- Job: wind a starter rope, house its rewind spring and drive the engine's cup through two pawls. Clockwise from outside.
- Datum: engine mounting plane, crank axis; heights upwards.
- Post: 15 mm at 10.4 mm, widening 0.6° a side up to a collar at 25 mm.
- Rope: 4 mm, 1,100 mm of pull or more, effective radius 49 to 76 mm, centred near 17.4 mm.
- Spring: 7 mm strip from 23.5 mm up, 76 mm across, with an outer hook.
- Pawls: 3 mm thick from 8.2 mm, 5.7 mm holes at radius 16.5 mm, swinging 32°; about 410 N on each one's back.
- Pawl springs, which fold the pawls: 0.45 mm wire, coils of 8.15 mm bore about the pawls' axes, from 11.2 to 13.9 mm; their tails bear on the reel's hub.
- Friction plate below 7.8 mm: four 4 mm pegs at radius 17 mm, up to 15 mm high, lagging 37°.
- Cup: 56 mm bore, rim at 15 mm; stay 1 mm clear.
- Room: radius 69 mm up to 24 mm high; radius 60 mm from there to 32 mm.
- Cooling air passes through: 2,500 mm².
- 200,000 a year.

So many functions on one axis call for a single moulding, in PA6-GF30 for stiffness and strength. Side slides form the rope's groove and the hole for its inner end; the rest opens along the axis.

The reel is 135 mm across. The groove's floor is 112.6 mm across and 8.2 mm wide, so two ropes lie abreast and two layers hold the stroke at a mean radius of 59.5 mm.

Above, a drum of 77 mm bore holds the spring, with a slot for its hook. The hub's bore starts at 15.15 mm and opens with its draft, matching the post.

Below, a ring of 26.5 mm radius stays 1.5 mm inside the cup. It holds 5.5 mm pivots, ribs that stop the pegs, and gates for the pawls. One side of each gate is a blunt abutment backed by a buttress. I estimate 60 to 75 MPa there; one pawl catching alone would double that and bruise it.

Thin spokes leave about 3,000 mm² for air. A notch in the rim holds the rope while the spring is tensioned.

CAD program (CadQuery, mm):

```python
"""Reel."""

from math import asin, atan2, cos, degrees, radians, sin, sqrt, tan
import cadquery as cq

RIM_IN_R = 54
DRUM_R = 41.4
KNOT_BAR_R = 48
SPOKES, SPOKE_W, SPOKE_FILLET = 12, 3, 2.5
BRACES, BRACE_W, BRACE_AT, BRACE_SLANT = 4, 2.2, 29, 25
REEL_D, REEL_Z0, REEL_Z1, WALL, DRAFT = 135, 11.4, 23.4, 2.4, 0.6
GROOVE_R, FLANGE_T, NOTCH_D, ROPE_HOLE_D = 56.3, 1.9, 7, 5
DRUM_IN_R, DRUM_Z0, DRUM_Z1 = 38.5, 17.5, 30.6
HUB_D, BORE_D, HUB_Z0, HUB_Z1 = 20.4, 15.15, 8, 24.8
HUB_LIP_D = 18.8  # centres the slack spring's eye for assembly, and runs clear of it once the post's collar is in
RING_R, RING_IN_R, SILL_Z, TIE_Z = 26.5, 23.5, 11.4, 14.2  # inside a starter cup of 56 mm bore
PIVOT_R, PIVOT_D, BOSS_D, BOSS_CORE_D, RIB_T = 16.5, 5.5, 7.5, 3, 2
GATE_AT, EYE_ROOM_R, ABUTMENT_END = -70, 7.3, 7.6
PAWL_FACE = 3.5
PAWL_BACK = [(5, 1), (12.2, 2.7)]
PEG_R, PEG_D, PEG_AT, KEEPER_AT, LAG = 17, 4, -70, 30, 37
HOOK_AT = 250
HOOK_SLOT = 2.8
ROPE_D = 4


def polar(r, angle, z=0):
    return cq.Vector(r * cos(radians(angle)), r * sin(radians(angle)), z)


def turned(point, angle):
    """A point turned about the reel's axis."""
    return polar(point.x, angle) + polar(point.y, angle + 90)


def slope(angle):
    return tan(radians(angle))


def lean(height):
    """How far a drafted face leans over a height."""
    return height * slope(DRAFT)


def pawl_angle(lag):
    """The way a pawl points when the plate has lagged so far behind the reel."""
    peg = polar(PEG_R, PEG_AT + lag) - cq.Vector(PIVOT_R, 0)
    return degrees(atan2(peg.y, peg.x) + asin((PAWL_FACE + PEG_D / 2) / peg.Length))


GROOVE_Z = (REEL_Z0 + REEL_Z1) / 2
ROPE_HOLE_Z = GROOVE_Z - ROPE_D / 3
DEPLOYED = pawl_angle(LAG) + 0.5
BACK_WAY = (cq.Vector(PAWL_BACK[1]) - cq.Vector(PAWL_BACK[0])).normalized()


def window_side(spoke, side, grow):
    """Points along a spoke's flank and round its fillet to the rim, for a window grown by its draft."""
    radius = SPOKE_FILLET + grow
    y = SPOKE_W / 2 + SPOKE_FILLET
    centre = cq.Vector(sqrt((RIM_IN_R - SPOKE_FILLET) ** 2 - y**2), y)
    to_spoke, to_rim = cq.Vector(0, -1), centre.normalized()
    points = [
        cq.Vector(DRUM_R - 1.5, SPOKE_W / 2 - grow),  # inside the drum's wall, which is added later
        centre + to_spoke * radius,
        centre + (to_spoke + to_rim).normalized() * radius,
        centre + to_rim * radius,
    ]
    return [turned(cq.Vector(p.x, side * p.y), spoke) for p in points]


def reel_window(start, end):
    """The air window between two spokes, wider towards the bottom."""
    sections = []
    for z in (0, REEL_Z1):
        grow = lean(REEL_Z1 - z)
        a, b = window_side(start, 1, grow), window_side(end, -1, grow)
        sections.append(
            cq.Workplane("XY", origin=(0, 0, z))
            .moveTo(a[0].x, a[0].y)
            .lineTo(a[1].x, a[1].y)
            .threePointArc(a[2], a[3])
            .threePointArc(polar(RIM_IN_R + grow, (start + end) / 2), b[3])
            .threePointArc(b[2], b[1])
            .lineTo(b[0].x, b[0].y)
            .close()
            .val()
        )
    return cq.Workplane(obj=cq.Solid.makeLoft(sections, True))


def reel_braces():
    """The slanting braces that divide some of the windows."""
    top, bottom = BRACE_W / 2, BRACE_W / 2 - lean(REEL_Z1)
    brace = (
        cq.Workplane("YZ")
        .polyline([(-bottom, 0), (bottom, 0), (top, REEL_Z1), (-top, REEL_Z1)])
        .close()
        .extrude(DRUM_R / 4, both=True)
        .rotate((0, 0, 0), (0, 0, 1), BRACE_SLANT)
        .translate(((RIM_IN_R + DRUM_R) / 2, 0, 0))
    )
    braces = cq.Workplane("XY")
    for i in range(BRACES):
        braces = braces.add(brace.rotate((0, 0, 0), (0, 0, 1), BRACE_AT + i * 360 / BRACES))
    return braces.vals()


def rope_hole():
    return cq.Solid.makeCone(
        ROPE_HOLE_D / 2 - 0.1, ROPE_HOLE_D / 2, ROPE_HOLE_D,
        cq.Vector(RIM_IN_R - 0.5, 0, ROPE_HOLE_Z), cq.Vector(1, 0, 0),
    )


def behind_pawl(along, out=0):
    """A point of the reel on the back of a deployed pawl, or so far into the pawl."""
    point = cq.Vector(PAWL_BACK[0]) + BACK_WAY * along + turned(BACK_WAY, -90) * out
    return cq.Vector(PIVOT_R, 0) + turned(point, DEPLOYED)


under = REEL_Z1 - WALL
rim, groove = REEL_D / 2, GROOVE_Z - REEL_Z0 - FLANGE_T

# Rim with the rope's groove, and spokes
reel = (
    cq.Workplane("XZ")
    .polyline([
        (DRUM_R - 1, DRUM_Z0),
        (DRUM_R + 1, DRUM_Z0),
        (RIM_IN_R - 1, REEL_Z0),
        (rim, REEL_Z0),
        (rim, GROOVE_Z - groove - 0.4),
        (GROOVE_R, GROOVE_Z - groove),
        (GROOVE_R, GROOVE_Z + groove),
        (rim, GROOVE_Z + groove + 0.4),
        (rim, REEL_Z1),
        (DRUM_R - 1, REEL_Z1),
    ])
    .close()
    .revolve()
    .edges("%CIRCLE")
    .filter(lambda e: abs(e.radius() - GROOVE_R) < 1e-5)
    .fillet(1.5)
)
# The knot lies on +x; an extra spoke stands opposite
spokes = sorted([180 / SPOKES * (2 * i - 1) for i in range(SPOKES + 1)] + [180])
braces = reel_braces()
for start, end in zip(spokes, spokes[1:]):
    window = reel_window(start, end)
    for brace in braces:
        window = window.cut(cq.Workplane(obj=brace))
    reel = reel.cut(window)
reel = reel.union(
    cq.Workplane("XY", origin=(KNOT_BAR_R, 0, under))
    .box(SPOKE_W, 2 * KNOT_BAR_R * slope(180 / SPOKES), WALL, centered=(True, True, False))
)
reel = reel.cut(cq.Workplane(obj=rope_hole()))
# the notch holds the rope while the spring is tensioned
reel = reel.cut(cq.Workplane("XY", origin=(-rim, 0, 0)).circle(NOTCH_D / 2).extrude(GROOVE_Z))

# Spring drum, hub and pawl ring, on one floor
drum = (
    cq.Workplane("XZ")
    .polyline([
        (BORE_D / 2, HUB_Z0),
        (BORE_D / 2 + lean(HUB_Z1 - HUB_Z0), HUB_Z1),
        (HUB_LIP_D / 2 - lean(HUB_Z1 - REEL_Z1), HUB_Z1),
        (HUB_LIP_D / 2, REEL_Z1),
        (DRUM_IN_R, REEL_Z1),
        (DRUM_IN_R + lean(DRUM_Z1 - REEL_Z1), DRUM_Z1),
        (DRUM_R - lean(DRUM_Z1 - REEL_Z1), DRUM_Z1),
        (DRUM_R, REEL_Z1),
        (DRUM_R - lean(REEL_Z1 - DRUM_Z0), DRUM_Z0),
        (DRUM_IN_R + lean(under - DRUM_Z0), DRUM_Z0),
        (DRUM_IN_R, under),
        (RING_R, under),
        (RING_R - lean(under - HUB_Z0), HUB_Z0),
        (RING_IN_R + lean(under - HUB_Z0), HUB_Z0),
        (RING_IN_R, under),
        (HUB_D / 2, under),
        (HUB_D / 2 - lean(under - HUB_Z0), HUB_Z0),
    ])
    .close()
    .revolve()
    .edges("%CIRCLE")
    .filter(
        lambda e: e.radius() < DRUM_IN_R + 1e-5
        and min(abs(e.Center().z - under), abs(e.Center().z - REEL_Z1)) < 1e-5
    )
    .fillet(WALL / 4)
)
reel = reel.union(drum)
# slot for the spring's outer hook
reel = reel.cut(
    cq.Workplane("XY", origin=(DRUM_R - 1, -HOOK_SLOT, REEL_Z1))
    .rect(3 * WALL, HOOK_SLOT)
    .extrude(DRUM_Z1, taper=-DRAFT)
    .rotate((0, 0, 0), (0, 0, 1), HOOK_AT)
)

# Two pairs of ribs stop the plate's pegs; a third ties the pawls' bosses
beside = degrees(asin((PEG_D + RIB_T - 0.15) / 2 / PEG_R))
for start, bottom in ((PEG_AT - beside, SILL_Z), (KEEPER_AT + LAG + beside, SILL_Z), (0, TIE_Z)):
    reel = reel.union(
        cq.Workplane("XY", origin=(0, 0, under))
        .polarArray(PEG_R, start, 360, 2)
        .rect(RING_R - HUB_D / 2 - 1, RIB_T)
        .extrude(bottom - under, taper=DRAFT)
    )
for x in (PIVOT_R, -PIVOT_R):
    boss = cq.Solid.makeCone(BOSS_D / 2, BOSS_D / 2 + 0.15, under - SILL_Z, cq.Vector(x, 0, SILL_Z))
    pivot = cq.Workplane("XY", origin=(x, 0, HUB_Z0)).circle(PIVOT_D / 2).extrude(SILL_Z - HUB_Z0)
    core = cq.Solid.makeCone(
        BOSS_CORE_D / 2, BOSS_CORE_D / 2 + 0.2, under - SILL_Z, cq.Vector(x, 0, REEL_Z1 - under + SILL_Z)
    )
    reel = reel.union(cq.Workplane(obj=boss)).union(pivot).cut(cq.Workplane(obj=core))

# buttresses, down from the floor, thicken the ring behind the pawls
eye_room = cq.Solid.makeCone(
    EYE_ROOM_R + lean(under - HUB_Z0), EYE_ROOM_R, under - HUB_Z0, cq.Vector(PIVOT_R, 0, HUB_Z0)
)
buttress = (
    cq.Workplane("XY", origin=(0, 0, under))
    .polyline([behind_pawl(0, 1.2), behind_pawl(7, 1.2), polar(RING_IN_R + 1, -5)])
    .close()
    .extrude(HUB_Z0 - under, taper=DRAFT)
    .cut(cq.Workplane(obj=eye_room))
)
# gates for the pawls; one side is the abutment, with a blunt outer edge
edge = behind_pawl(ABUTMENT_END)
gate = (
    cq.Workplane("XY")
    .polyline([polar(RING_IN_R - 3, GATE_AT), polar(RING_R + 3, GATE_AT), edge * 1.2, edge, behind_pawl(0)])
    .close()
    .extrude(SILL_Z)
)
for turn in (0, 180):
    reel = reel.union(buttress.rotate((0, 0, 0), (0, 0, 1), turn))
    reel = reel.cut(gate.rotate((0, 0, 0), (0, 0, 1), turn))

result = reel
```
